- Runs down the middle of a squaring table and holds two end pushers, which are moved by hand to suit the blank's length.
- Datum: the table's middle. Below lie three cross rails of slot 8 profile at -1,210, 0 and +1,210 mm, with M8 slot nuts at -1,190, +20 and +1,190.
- Its top lies 80 mm above those rails, level with the deck. The two halves of the deck begin 61 mm either side of the track's axis.
- Each pusher is clamped on the axis by two M8 screws, 24 mm apart, anywhere along the length. Blanks reach 1,250 mm from the middle.
- A pusher presses lengthwise with 295 N, 26 mm above the top.
- Nothing may stand above the top except the pushers.
- The table is 2,500 mm long. Indoors. 60 a year.

The pushers need one clear slot from end to end, so the track's own screws have to keep out of it. The 120 x 80 profile solves that with three slots across: the middle one is left to the pushers, and the track is screwed down through the outer two, 40 mm either side. It leaves 1 mm to each half of the deck.

Nothing may stand proud, so the screws go inside. Six holes of 13.5 mm, drilled from the top, let an M8 head through and stop 10.5 mm above the underside, within the lower slot. There the head bears on the slot's lips, and a short M8 x 16 reaches the cross rail's nut. A hole of 13.2 mm would pass only a plain head of 13 mm: a knurled one may measure 13.27 mm, 0.07 mm too much. At 13.5 mm it has 0.23 mm to spare. A screw through the whole 80 mm would need a seat on top.

At 60 a year, stock 6063 profile, sawn to 2,492 mm and drilled, needs no tooling. The missing 8 mm is for end caps.

The part in CadQuery (millimetres):

```python
"""Pusher track. z runs along the table from its middle, and y points up; the origin is the middle of the profile, 40 below its top."""

import cadquery as cq

CORE = {4: 3.3, 5: 4.2, 6: 5, 8: 6.8, 10: 8.5, 12: 10.2, 16: 14}
SLOT_W, SLOT_LIP, SLOT_DEEP = 8.2, 4.5, 12.2
SLOT_LEDGE, SLOT_ROOM, SLOT_FLOOR = 7, 12, 5.8  # half widths
GRID, SKIN, PROFILE_R, NODE, RIB = 40, 2, 3, 12.4, 2.5
CAP_T = 4
ACCESS_D, ACCESS_LEFT = 13.5, 10.5  # an M8 head, up to 13.27 wide if knurled, goes in through the profile and bears on the far slot's lips; what the hole leaves
TABLE_L = 2500
TABLE_PROFILE = 80
LEG_Y = (TABLE_L - TABLE_PROFILE) / 2
SIDE_RAIL_L = TABLE_L - 2 * CAP_T
TRACK_W, TRACK_SCREW_Y = 120, (GRID / 2 - LEG_Y, GRID / 2, LEG_Y - GRID / 2)
DECK_H = 80


def row(count, pitch, y=0, x=0):
    return [(x + (k - (count - 1) / 2) * pitch, y) for k in range(count)]


TRACK_SCREWS = [(x, y) for y in TRACK_SCREW_Y for x in (-GRID, GRID)]


def mirrored(half):
    return [*half, *((-x, y) for x, y in reversed(half))]


def slot_shape(deep):
    knee = deep - SLOT_ROOM + SLOT_FLOOR
    return mirrored([(SLOT_W / 2, 0), (SLOT_W / 2, -SLOT_LIP), (SLOT_LEDGE, -SLOT_LIP), (SLOT_LEDGE, -SKIN), (SLOT_ROOM, -SKIN), (SLOT_ROOM, -knee), (SLOT_FLOOR, -deep)])


def slot_lining(deep, wall):
    knee, mitre = deep - SLOT_ROOM + SLOT_FLOOR, 0.4 * wall
    return mirrored([(SLOT_ROOM + wall, 0), (SLOT_ROOM + wall, -knee - mitre), (SLOT_FLOOR + mitre, -deep - wall)])


def slot_places(face, turn, offsets):
    return [cq.Location((0, 0, 0), (0, 0, 1), turn) * cq.Location((u, face, 0)) for u in offsets]


def profile(w, h, length):
    """A light slot 8 profile on the 40 mm grid."""
    across, along = ([u for u, _ in row(size // GRID, GRID)] for size in (w, h))
    slots = [s for turn in (0, 180) for s in slot_places(h / 2, turn, across) + slot_places(w / 2, turn + 90, along)]
    nodes = [(x, y) for x in across for y in along]

    end = cq.Workplane("XY", origin=(0, 0, -length / 2))
    lining = end.polyline(slot_lining(SLOT_DEEP, SKIN)).close().extrude(length).val()
    slot = end.polyline(slot_shape(SLOT_DEEP)).close().extrude(length).val()

    bar = (
        end.rect(w, h)
        .extrude(length)
        .edges("|Z")
        .fillet(PROFILE_R)
        .cut(end.rect(w - 2 * SKIN, h - 2 * SKIN).extrude(length))
    )
    for place in slots:
        bar = bar.union(cq.Workplane(obj=lining.moved(place)))
    bar = bar.union(end.pushPoints(nodes).rect(NODE, NODE).extrude(length))
    bar = bar.union(end.pushPoints([(x, 0) for x in across]).rect(RIB, GRID).extrude(length))
    for place in slots:
        bar = bar.cut(cq.Workplane(obj=slot.moved(place)))
    return bar.cut(end.pushPoints(nodes).circle(CORE[8] / 2).extrude(length))


access = (
    cq.Workplane(cq.Plane(origin=(0, DECK_H / 2, 0), xDir=(-1, 0, 0), normal=(0, 1, 0)))
    .pushPoints(TRACK_SCREWS)
    .circle(ACCESS_D / 2)
    .extrude(-(DECK_H - ACCESS_LEFT))
)
track = profile(TRACK_W, DECK_H, SIDE_RAIL_L).cut(access)

result = track
```
